- A vacuum pump's aluminium body has an exhaust port on each side. One takes the hose connector; this part closes the other.
- Port: M22 x 1, full thread from 2.5 to 11 mm below a flat face. An O-ring, 22 x 2, lies round the mouth in a rebate 27.2 mm across and 1.5 deep. It needs a flat metal face to close on.
- Two M5 holes for a cooling block lie 22.6 mm from the port's axis and must stay usable.
- Load: exhaust vacuum inside and air outside, so up to 1 bar pushes inward. At venting the two sides are equal.
- Runs warm, up to 100 °C while the pump is baked.
- Seldom removed, and then with a hand tool.
- Quantity: 4,000 a year.

Little acts on this plug. Air pushes it inward with at most 0.1 × π × 13² = 53 N, so strength does not choose the material. 6061-T6 is light and expands with the aluminium body. The plug is turned in one piece.

The 30 mm head overlaps the 27.2 mm rebate by 1.4 mm all round. It comes down metal to metal, which squeezes the 2 mm O-ring to 1.5, or 25%, however hard the plug is tightened. The head's edge stays 4.7 mm clear of the M5 holes.

The threaded end is 9 mm long, within the port's 11, so the head seats before the end bottoms.

Two 3 mm holes, 15 mm apart, take a pin spanner. The head then needs no flats and is only 2.5 mm thick. The holes are blind: they end about 5 mm down in 11.5 mm of metal, because a through hole would leak past the seal.

CAD program (FreeCAD, mm):

```python
"""Side plug."""

from math import radians, tan
import FreeCAD as App
import Part
from FreeCAD import Vector

PIN_D = 3
PIN_DEEP = 4
PORT_THREAD = 22
PORT_L = 9
PLUG_D = 30
PLUG_T = 2.5
PLUG_PINS = 15


def drilled(d, depth):
    """A blind hole down from z = 0, with the drill's point."""
    down = Vector(0, 0, -1)
    bore = Part.makeCylinder(d / 2, depth, Vector(0, 0, 0), down)
    point = Part.makeCone(d / 2, 0, d / 2 * tan(radians(31)), Vector(0, 0, -depth), down)
    return bore.fuse(point).removeSplitter()


def screwed_end(d, length):
    """The threaded end of a plug, down from its head."""
    end = Part.makeCylinder(d / 2, length, Vector(0, 0, -length))
    return end.makeChamfer(0.6, [e for e in end.Edges if e.CenterOfMass.z < 0.01 - length])


def head(d, h):
    disc = Part.makeCylinder(d / 2, h)
    return disc.makeChamfer(0.5, [e for e in disc.Edges if e.CenterOfMass.z > h - 0.01])


plug = head(PLUG_D, PLUG_T).fuse(screwed_end(PORT_THREAD, PORT_L)).removeSplitter()
for x in (-PLUG_PINS / 2, PLUG_PINS / 2):
    plug = plug.cut(drilled(PIN_D, PIN_DEEP).translated(Vector(x, 0, PLUG_T)))

result = plug
Part.show(result)
```
